- Holds two upright batteries down in the tray of a robot that drives over rough grass.
- Datum: centre of the batteries' common top face.
- The batteries stand one behind the other and cover 77 mm to front and rear, 90 mm to each side. Their terminals begin 66 mm to the left and right and must stay free.
- Two upright M6 threaded rods, fixed in the tray, pass at 87 mm in front and 87 mm behind. They end 14 mm above the datum.
- A lid closes the bay 25 mm above the datum.
- Load: 285 N upward, five times the batteries' weight, spread over their length.
- Damp air. Batteries are changed with hand tools.
- 20 a year.

A flat strip across both batteries, held by the two rods, is enough. Each rod takes 142 N. At the middle the moment is 142 × (87 − 38.5) = 6.9 N m.

A section of 25 × 3 mm has 37.5 mm³, so the stress is 184 MPa, under the 235 MPa yield of S235. At 2 mm it would be 414 MPa and the bar would stay bent.

The 25 mm width keeps more than 50 mm to the terminals on either side. Bar and nut together also stay within the rods' 14 mm. The length is 196 mm, 11 mm past each rod, with 6.6 mm holes and 5 mm corner radii.

It is laser cut, tumbled to take off sharp edges near the leads, and zinc plated against damp.

The part in FreeCAD (millimetres):

```python
"""Battery bar."""

import FreeCAD as App
import Part
from FreeCAD import Vector

SIDES = (-1, 1)
CLEAR = {3: 3.4, 4: 4.5, 5: 5.5, 6: 6.6, 8: 9, 10: 11}  # ISO 273 clearance holes
BAR_W = 25
BAR_T = 3
ROD_Y = (836, 1010)


def holes(d, points):
    """Holes that go through."""
    return [Part.makeCylinder(d / 2, 1500, Vector(x, y, z - 750)) for x, y, z in points]


def block(size, at, r):
    """A block that stands on at, with its upright edges rounded."""
    width, length, height = size
    box = Part.makeBox(width, length, height, Vector(*at) - Vector(width / 2, length / 2, 0))
    upright = [e for e in box.Edges if e.BoundBox.ZLength > height / 2]
    return box.makeFillet(r, upright)


span = ROD_Y[1] - ROD_Y[0]
bar = block((BAR_W, span + 22, BAR_T), (0, 0, 0), 5)
bar = bar.cut(holes(CLEAR[6], [(0, s * span / 2, 0) for s in SIDES]))

result = bar
Part.show(result)
```
